Roof of a toy robot's body, under a removable brick lid. Datum: body's middle, z = 0 at the cover's rim, front toward -y.

- Below: a band of 60 mm square plan, its left and right sides creased at y = 0 and falling in by 1 degree toward front and rear, corners R9.5, with a lip 1.3 high whose outer face is 1.7 in from the outline.
- Main board's top at z = -5.6, to be clamped down. Four 2 mm thread-forming screws come up at (±17, -10) and (±8, 23.9); their points end at z = 3.
- Lid: foot at z = 5.8, inner face 3.3 in from the outline. Four hooks, 7 wide and 1.3 thick, outer faces at x = ±15.5, y = ±16, reaching z = -2.5. Their barbs must catch at z = 0.8 with 0.7 overlap.
- The face's tongue: 9.6 wide, 2.2 thick, underside at z = 5, ending at y = -8, with 2.2 holes at (±2.2, -11). It must be held against a pull; a rib of the lid keeps it down.
- Load: 110 N through four lid feet at (±10, ±10).
- 20,000 a year; white, touched by children.

I start from the screws. Four posts, 4.6 mm across at the tip, hang from the ceiling to the board, so the same screws close the body and clamp the board. The screws reach 8.6 mm into pilots 9.8 mm deep. The posts also take a child's lean down.

Each hook gets a 2.55 x 7.6 mm window with a 1 mm funnel at 45 degrees, so the lid finds its way in blind. Beside each window a small wall hangs to z = 0.8; its lower edge is the catch. Four corner ribs, 3 mm high, locate the lid with 0.2 mm of play.

The tongue lies in a channel 9.8 mm wide and 0.8 mm deep, and two 2.05 mm pegs hold it against a pull. The channel would thin the 1.6 mm top by half, so the underside is built up beneath it.

ABS, injection moulded and parted at the rim. The pin gate is on top, where the lid hides it.

The part in build123d (millimetres):

```python
"""Top cover. Here z = 0 is the ground; the rim, the brief's z = 0, is at COVER_Z."""

import math
from build123d import *

DRAFT = 0.6
SLOPE = math.tan(math.radians(DRAFT))
WALL = 1.6
PLAY = 0.1  # round what only locates
SLIP = 0.15  # between a moulded peg and its moulded hole
LEAD_IN = 0.3
ROOT_R = 0.5  # inside corners
BODY = 60
CORNER = 9.5
FACET = 1
COVER_Z = 58.3
LID_Z = 64.1
SHOULDER = (0, 0.33, 1.1)  # the cover's inset at its foot, middle and top
LID_INSET = 1.5
LID_WALL = 1.8
LID_TOP = 72.2
STUD_PITCH = 8
GUIDE_FROM, GUIDE_H = 16, 3  # corner ribs of the cover that locate the lid
HOOKS = [(sx * 2 * STUD_PITCH, sy * 2 * STUD_PITCH) for sx in (-1, 1) for sy in (-1, 1)]  # each under a stud
HOOK_W, HOOK_T, HOOK_LEDGE = 7, 1.3, 3.6  # the arm, and the width of the ledge that it catches under
HOOK_GAP = 0.25
HOOK_FUNNEL = 1
LEDGE_Z = 59.1
BARB = 0.7
HOOK_FACE = 2 * STUD_PITCH - 0.5
FACE_TOP = 65.5
TONGUE_W = 9.6
TONGUE_END, TONGUE_Z = -8, 63.3  # it lies in a channel of the cover
TONGUE_PEGS, TONGUE_PEG_D = [(-2.2, -11), (2.2, -11)], 2.2
WEB = 1.2  # thickness of the corner ribs
PILOT = 1.6
POST_D = 4.6
TOWERS = [(-17, -10), (17, -10), (-8, 23.9), (8, 23.9)]
BOARD_Z, BOARD_T = 51.1, 1.6
BOARD_TOP = BOARD_Z + BOARD_T
UP = (Align.CENTER, Align.CENTER, Align.MIN)


def plan(inset, z, ends=None, corners=None):
    """The body's outline at height z, drawn in by inset."""
    side, reach = BODY / 2 - inset, BODY / 2 - (ends or inset)
    corner = side - reach * math.tan(math.radians(FACET))
    with BuildSketch(Plane.XY.offset(z)) as outline:
        Polygon((side, 0), (corner, reach), (-corner, reach), (-side, 0), (-corner, -reach), (corner, -reach), align=None)
        for end, radius in zip((0, -1), corners or (CORNER - inset,) * 2):
            fillet(outline.vertices().group_by(Axis.Y)[end], radius)
    return outline.sketch


def oblong(x0, x1, y0, y1, z, radius=0):
    with BuildSketch(Plane.XY.offset(z)) as shape:
        with Locations(((x0 + x1) / 2, (y0 + y1) / 2)):
            Rectangle(abs(x1 - x0), abs(y1 - y0))
        if radius:
            fillet(shape.vertices(), radius)
    return shape.sketch


def block(x0, x1, y0, y1, z0, z1, radius=0, mode=Mode.ADD):
    extrude(oblong(x0, x1, y0, y1, z0, radius), z1 - z0, dir=(0, 0, 1), mode=mode)


def rib(x0, x1, y0, y1, root, tip, radius=0, mode=Mode.ADD, draft=DRAFT):
    """A rib or pocket with these sizes at its tip, and draft toward its root."""
    more = abs(tip - root) * math.tan(math.radians(draft))
    (x0, x1), (y0, y1) = sorted((x0, x1)), sorted((y0, y1))
    extrude(oblong(x0 - more, x1 + more, y0 - more, y1 + more, root, radius and radius + more), tip - root, taper=draft, mode=mode)


def rounds(spots, d, z0, z1, d1=None, mode=Mode.ADD):
    """Cylinders or cones along z: d across at z0, d1 at z1."""
    (low, low_d), (high, high_d) = sorted(((z0, d), (z1, d if d1 is None else d1)))
    with Locations(*[(x, y, low) for x, y in spots]):
        if low_d == high_d:
            Cylinder(d / 2, high - low, align=UP, mode=mode)
        else:
            Cone(low_d / 2, high_d / 2, high - low, align=UP, mode=mode)


def posts(spots, d, root, tip, mode=Mode.ADD):
    """Posts or cored holes, d across at the tip, with draft."""
    rounds(spots, d + 2 * abs(tip - root) * SLOPE, root, tip, d, mode)


def flares(spots, d, root, tip):
    """Fillets round the roots of such posts."""
    r, up = d / 2 + abs(tip - root) * SLOPE - 0.02, math.copysign(ROOT_R, tip - root)
    with BuildPart(mode=Mode.PRIVATE) as flare:
        with BuildSketch(Plane.XZ):
            Polygon((0, 0), (r + ROOT_R, 0), (r + ROOT_R, up), (0, up), align=None)
            with Locations((r + ROOT_R, up)):
                Circle(ROOT_R, mode=Mode.SUBTRACT)
        revolve(axis=Axis.Z)
    with Locations(*[(x, y, root) for x, y in spots]):
        add(flare.part)


def hollow(mouth, depth, taper=DRAFT):
    """A drafted hollow from this outline, with a fillet round its floor."""
    with BuildPart(mode=Mode.PRIVATE) as room:
        extrude(mouth, abs(depth), taper=taper)
        fillet(room.edges().group_by(Axis.Z)[-1], ROOT_R)
    add(room.part if depth > 0 else room.part.mirror(Plane(mouth.face())), mode=Mode.SUBTRACT)


def pegs(spots, d, root, tip):
    neck = tip - math.copysign(LEAD_IN, tip - root)
    rounds(spots, d, root, neck)
    rounds(spots, d, neck, tip, d - 2 * LEAD_IN)


def pilots(spots, mouth, end):
    """Cored holes for thread-forming screws, PILOT across at half their depth."""
    more = abs(end - mouth) * SLOPE
    rounds(spots, PILOT + more, mouth, end, PILOT - more, Mode.SUBTRACT)
    rounds(spots, PILOT + 2 * LEAD_IN, mouth, mouth + math.copysign(LEAD_IN, end - mouth), PILOT, Mode.SUBTRACT)


ceiling, guide, ledge = LID_Z - WALL, LID_INSET + LID_WALL + 2 * PLAY, HOOK_FACE + HOOK_GAP
with BuildPart() as cover:
    # Four corner ribs locate the lid
    extrude(plan(guide, LID_Z), GUIDE_H, taper=DRAFT)
    chamfer(cover.edges().group_by(Axis.Z)[-1], LEAD_IN)
    extrude(plan(guide + WEB, LID_Z), GUIDE_H, mode=Mode.SUBTRACT)
    block(-GUIDE_FROM, GUIDE_FROM, -BODY, BODY, LID_Z, LID_TOP, mode=Mode.SUBTRACT)
    block(-BODY, BODY, -GUIDE_FROM, GUIDE_FROM, LID_Z, LID_TOP, mode=Mode.SUBTRACT)
    loft([plan(inset, COVER_Z + k * (LID_Z - COVER_Z) / 2) for k, inset in enumerate(SHOULDER)])
    hollow(plan(WALL, COVER_Z), ceiling - COVER_Z, 3)
    posts(TOWERS, POST_D, ceiling, BOARD_TOP)
    flares(TOWERS, POST_D, ceiling, BOARD_TOP)
    pilots(TOWERS, BOARD_TOP, ceiling)
    # A chamfered window and a ledge for each of the lid's hooks
    for x, y in HOOKS:
        side, half, back = math.copysign(1, x), HOOK_W / 2 + LEAD_IN, HOOK_FACE - HOOK_T - BARB - LEAD_IN
        rib(side * ledge, side * (ledge + WALL), y - HOOK_LEDGE / 2, y + HOOK_LEDGE / 2, ceiling, LEDGE_Z)
        block(side * back, side * ledge, y - half, y + half, ceiling - ROOT_R, LID_Z, mode=Mode.SUBTRACT)
        mouth = oblong(side * (back - HOOK_FUNNEL), side * (ledge + HOOK_FUNNEL), y - half - HOOK_FUNNEL, y + half + HOOK_FUNNEL, LID_Z)
        extrude(mouth, -HOOK_FUNNEL, taper=45, mode=Mode.SUBTRACT)
    # A channel with two pegs takes the faceplate's tongue
    half = TONGUE_W / 2 + PLAY
    block(-half - WALL, half + WALL, WALL - BODY / 2, TONGUE_END + WALL, TONGUE_Z - WALL, ceiling)
    block(-half, half, -BODY / 2, TONGUE_END + PLAY, TONGUE_Z, LID_Z, mode=Mode.SUBTRACT)
    pegs(TONGUE_PEGS, TONGUE_PEG_D - SLIP, TONGUE_Z, FACE_TOP)

result = cover.part
```
